Design the support between a robot's deck and its front ball castor. Take the deck's front edge, underside and centreline as datum.

- The deck's front edge is straight for 74 mm. Two 3 mm pegs, 0.7 mm high, project from its underside 11 mm back and 25 mm each side. The joint is spot welded.
- The castor's mounting face is 38.8 mm below the deck, its centre 18 mm back. It has a 30 mm flange and three M3 holes on a 23 mm circle, one directly to the rear. Nuts go on from above.
- Nothing may project ahead of the deck.
- Motors begin 33 mm back, more than 31 mm each side of centre.
- The castor pushes up with 23 N when someone leans on the deck.

It is used indoors, and we build 2,000 a year.

Nothing may stand ahead of the deck, so the weld flange and the castor foot both fold backward from one upright web. Steel DC01, 1.21 mm thick, is laser cut and folded twice.

The 14 mm flange has 3.2 mm holes that drop over the deck's pegs. The web narrows from 62 mm above to 46 mm below. The foot is 35 mm long and tapers to 22 mm, well inside the motors; its rear corners have R6. Three 3.4 mm holes take the castor, and the rear one keeps 3.8 mm of steel behind it. A 14 mm hole opens the middle.

The castor's force acts 17.4 mm behind the web's middle: 23 × 17.4 = 400 N mm. At the web's 46 mm lower end this gives 36 MPa, well below DC01's 140 MPa yield. The open space above the foot lets the nuts go on.

The model, in build123d:

```python
"""Castor bracket. Origin on the front face, level with the deck's underside; flange and foot point backward."""

from build123d import *

SHEET = 1.21  # 18 gauge
BEND_R = 1.2
WELD_FLANGE = 14
DECK_FRONT = -89
DECK_TOP = 60
DECK_UNDER = DECK_TOP - SHEET
PILOT_HOLE = 3.2
PILOT_IN = 11
NOSE_PILOTS = (-25, 25)
M3_CLEAR = 3.4
NOSE_TOP_W, NOSE_LOW_W = 62, 46
FOOT_L, FOOT_END_W, FOOT_CORNER, FOOT_HOLE = 35, 22, 6, 14
CASTOR_Y, CASTOR_H = -71, 20
CASTOR_PCD = 23

high, bend = DECK_UNDER - CASTOR_H, BEND_R + SHEET
with BuildPart() as bracket:
    with BuildSketch(Plane.YZ) as section:
        Polygon((0, 0), (0, -high), (FOOT_L, -high), (FOOT_L, SHEET - high), (SHEET, SHEET - high), (SHEET, -SHEET), (WELD_FLANGE, -SHEET), (WELD_FLANGE, 0), align=None)
        outer, inner = section.vertices().group_by(Axis.X)[:2]
        fillet(outer, bend)
        fillet([section.vertices().sort_by_distance(corner)[0] for corner in inner], BEND_R)
    extrude(amount=NOSE_TOP_W / 2, both=True)
    with BuildSketch(Plane.XZ):  # the web narrows between its bends
        edge = [(NOSE_LOW_W / 2, -high), (NOSE_LOW_W / 2, bend - high), (NOSE_TOP_W / 2, -bend), (NOSE_TOP_W / 2, 0)]
        Polygon(*edge, *[(-x, z) for x, z in reversed(edge)], align=None)
    extrude(amount=-FOOT_L, mode=Mode.INTERSECT)
    with BuildSketch(Plane.XY.offset(-high)):  # and the foot toward its end
        with Locations((0, bend)):
            Rectangle(NOSE_TOP_W, FOOT_L, align=(Align.CENTER, Align.MIN))
        Polygon((-NOSE_LOW_W / 2, bend), (NOSE_LOW_W / 2, bend), (FOOT_END_W / 2, FOOT_L), (-FOOT_END_W / 2, FOOT_L), align=None, mode=Mode.SUBTRACT)
        with Locations((0, CASTOR_Y - DECK_FRONT)):
            Circle(FOOT_HOLE / 2)
            with PolarLocations(CASTOR_PCD / 2, 3, 90):
                Circle(M3_CLEAR / 2)
    extrude(amount=SHEET, mode=Mode.SUBTRACT)
    fillet(bracket.edges().filter_by(Axis.Z).group_by(Axis.Y)[-1], FOOT_CORNER)
    with Locations(*[(x, PILOT_IN) for x in NOSE_PILOTS]):
        Hole(PILOT_HOLE / 2, SHEET)

result = bracket.part
```
